Under a drone's tail arm socket, the thin lower skin has to be held to the frame without being crushed. Distances are in mm from the rotor centre. The frame plate's underside is at z = -30, and the 1.6 skin lies at about z = -62, sloping. Two M4 screws with sealing washers go up through the plate, 286 aft and 24.5 to each side; the skin has 9 mm holes for their heads. An 8 mm lock pin enters from below, 292 aft on the centreline, through a 17 mm hole. Its collar stops at z = -62 on a foam ring, 15 across and 1.5 thick, which should be squeezed to 1. Spray reaches the skin from outside. Fifty are needed a year.

The screws are short and the skin lies about 32 mm below the plate, so the block brings the seat up to the screws. Each screw has a 9 mm well, open downward, that ends in a 3 mm floor against the plate. The screw clamps that floor, and the skin, bonded to the block's lower end, carries no clamping force.

The pin gets a tube of its own with a 9 mm bore. At its foot a flat seat, 16.5 mm across, reaches into the skin's hole to z = -61, which leaves the foam ring its 1 mm. A 2 mm web joins the three tubes. Near the skin they widen to 19 and 24 mm for the bond that keeps water out, and their ends follow the skin's slope. That sloping end and the deep wells suit sintering in PA12, which needs no tool for 50 pieces.

CAD program (CadQuery, mm):

```python
"""Tail hull block."""

import math
import cadquery as cq

DIAGONAL = 1650
ARM_ANGLES = (60, 180, 300)
WALL, NOSE_X = 1.6, 232
SEAM_Z = -20
TRIM = 4
BACK = [  # x, then y and z of the shoulder's lower edge, y of the chine, y and z of the deck's edge
    (-332, 118, -53, 128, 42, 38), (-298, 141, -61, 149, 52, 38), (-255, 150, -69, 158, 78, 38), (-210, 157, -77, 165, 118, 42), (-140, 166, -88, 172, 128, 42),
    (-20, 170, -104, 176, 130, 42), (60, 166, -108, 174, 130, 42), (160, 150, -108, 161, 126, 42), (NOSE_X + 7 * TRIM, 120, -108, 134, 101, 42)]
BACK_RADII, BACK_STATIONS = (10, 20, 12), 25
LOCK_GAP = 1
HULL_SCREWS, HULL_SEAT, HULL_WAY = [(286, 24.5), (286, -24.5)], 3, 9  # up into each arm socket, through a block that is bonded in the shell
PLATE_T, PLATE_GAP = 2, 56
PLATE_Z = PLATE_GAP / 2
LOCK_D = 8
LOCK_UP_R = 292
ARM_LOCK_GRIP = 90
LOCK_SEAL = (LOCK_D, 15, 1.5)  # foam under an arm pin's collar: bore, outside, thickness


def bends(spots, radii):
    """Start, middle and end of the arc that rounds each inner corner of a run of points."""
    arcs = []
    for before, spot, after, radius in zip(spots, spots[1:], spots[2:], radii):
        back, on = (before - spot).normalized(), (after - spot).normalized()
        half = back.getAngle(on) / 2
        leg, rise = radius / math.tan(half), radius / math.sin(half) - radius
        arcs.append((spot + back * leg, spot + (back + on).normalized() * rise, spot + on * leg))
    return arcs


def rounded(corners, x):
    """A closed outline across X at x, through corners (y, z, radius)."""
    spots = [cq.Vector(x, u, v) for u, v, _ in corners]
    arcs = bends([spots[-1], *spots, spots[0]], [r for _, _, r in corners])
    return cq.Wire.assembleEdges([edge for arc, after in zip(arcs, arcs[1:] + arcs[:1])
                                  for edge in (cq.Edge.makeThreePointArc(*arc), cq.Edge.makeLine(arc[2], after[0]))])


def both_sides(half):
    """A section from the corners of one side, listed from the bottom up."""
    return [*half, *((-u, v, r) for u, v, r in reversed(half))]


def inset(corners, wall, lean):
    """Anticlockwise corners moved inward by wall; the side that ends at each corner by lean so many walls."""
    out = []
    for before, (u, v, r), after, p, q in zip(corners[-1:] + corners, corners, corners[1:] + corners[:1], lean, lean[1:] + lean[:1]):
        a, b = cq.Vector(u - before[0], v - before[1]).normalized(), cq.Vector(after[0] - u, after[1] - v).normalized()
        spot = cq.Vector(u, v) + cq.Vector(-a.y - b.y, a.x + b.x) * (p * wall / (1 + a.dot(b))) + a * ((p - q) * wall / a.cross(b).z)
        out.append((spot.x, spot.y, max(r - wall, 1)))
    return out


def eased(rows, count):
    """count rows at even steps of their first number, on curves through the given ones that never overshoot."""
    rates = [[(v - u) / (b[0] - a[0]) for u, v in zip(a, b)] for a, b in zip(rows, rows[1:])]
    slopes = [rates[0], *([2 * p * q / (p + q) if p * q > 0 else 0 for p, q in zip(a, b)] for a, b in zip(rates, rates[1:])), rates[-1]]
    out = []
    for i in range(count):
        s = rows[0][0] + (rows[-1][0] - rows[0][0]) * i / (count - 1)
        k = min(sum(row[0] <= s for row in rows), len(rows) - 1) - 1
        h = rows[k + 1][0] - rows[k][0]
        t = (s - rows[k][0]) / h
        out.append([(1 + 2 * t) * (1 - t) ** 2 * a + t * (1 - t) ** 2 * h * p + t * t * (3 - 2 * t) * b + t * t * (t - 1) * h * q
                    for a, b, p, q in zip(rows[k], rows[k + 1], slopes[k], slopes[k + 1])])
    return out


def section(sizes, radii):
    return both_sides(list(zip(sizes[0::2], sizes[1::2], radii)))


def crowned(sizes, radius, level):
    """A flank's sizes with its chine's height put in, such that the rounded chine is widest at level."""
    low_y, low_z, y, top_y, top_z = sizes
    z = level
    for _ in range(6):
        above, below = math.atan2(y - top_y, top_z - z), math.atan2(y - low_y, z - low_z)
        z = level + radius * math.sin((above - below) / 2) / math.cos((above + below) / 2)
    return low_y, low_z, y, z, top_y, top_z


def leans(levels):
    """For each side of each level (place, corners) of a loft: how many walls it must move in, to leave one wall square to its slope."""
    def between(low, high):
        moves = [cq.Vector(b[:2]) - cq.Vector(a[:2]) for a, b in zip(low[1], high[1])]
        sides = [(cq.Vector(b[:2]) - cq.Vector(a[:2])).normalized() for a, b in zip(low[1][-1:] + low[1], low[1])]
        return [math.hypot(1, side.cross(a + b).z / 2 / (high[0] - low[0])) for side, a, b in zip(sides, moves[-1:] + moves, moves)]
    spans = [between(*pair) for pair in zip(levels, levels[1:])]
    return [[(p + q) / 2 for p, q in zip(below, above)] for below, above in zip(spans[:1] + spans, spans + spans[-1:])]


def faceted(rows, radii, count, wall, seam):
    """The room inside a solid along X through rows (x, then y and z of each corner from the bottom up), which is widest at seam."""
    levels = [(row[0], section(crowned(row[1:], radii[1], seam), radii)) for row in eased(rows, count)]
    return cq.Solid.makeLoft([rounded(inset(corners, wall, lean), x) for (x, corners), lean in zip(levels, leans(levels))])


TAIL_LOCK_Z = PLATE_Z - ARM_LOCK_GRIP
HULL_UNDER = -62  # about where the skin lies under the arm sockets
FRAME_TOP = PLATE_Z + PLATE_T
REACH = DIAGONAL / 2  # a block of this size holds the whole fuselage

angle = ARM_ANGLES[1]

# the room under the fuselage's back, from its port half
room = (
    cq.Workplane(obj=faceted(BACK, BACK_RADII, BACK_STATIONS, WALL, SEAM_Z))
    .intersect(cq.Workplane("XY").box(REACH, REACH, REACH, centered=(True, False, True)))
)
room = room.union(room.mirror("XZ")).rotate((0, 0, 0), (0, 0, 1), -angle)

(x, y), depth = HULL_SCREWS[0], 45
top = cq.Workplane("XY", origin=(0, 0, -FRAME_TOP))
foot = cq.Workplane("XY", origin=(0, 0, HULL_UNDER + 8))
seat = cq.Workplane("XY", origin=(0, 0, -FRAME_TOP - HULL_SEAT))
lock_seat = cq.Workplane("XY", origin=(LOCK_UP_R, 0, TAIL_LOCK_Z + LOCK_GAP))

result = (
    top.center(x, 0).rect(2, 2 * y).extrude(-depth)
    .union(top.pushPoints(HULL_SCREWS).circle((HULL_WAY + 3.6) / 2).extrude(-depth))
    .union(foot.pushPoints(HULL_SCREWS).circle((HULL_WAY + 10) / 2).extrude(-20))
    .union(top.center(LOCK_UP_R, 0).circle((LOCK_D + 5) / 2).extrude(-depth))
    .union(foot.center(LOCK_UP_R, 0).circle((LOCK_SEAL[1] + 9) / 2).extrude(-20))
    .intersect(room)
    .union(lock_seat.circle((LOCK_SEAL[1] + 1.5) / 2).extrude(5))
    .cut(top.center(LOCK_UP_R, 0).circle((LOCK_D + 1) / 2).extrude(-depth))
    .cut(lock_seat.circle((LOCK_SEAL[1] + 1.5) / 2).extrude(-5))
    .cut(seat.pushPoints(HULL_SCREWS).circle(HULL_WAY / 2).extrude(-depth))
    .cut(top.pushPoints(HULL_SCREWS).circle(4.5 / 2).extrude(-depth))
)
```
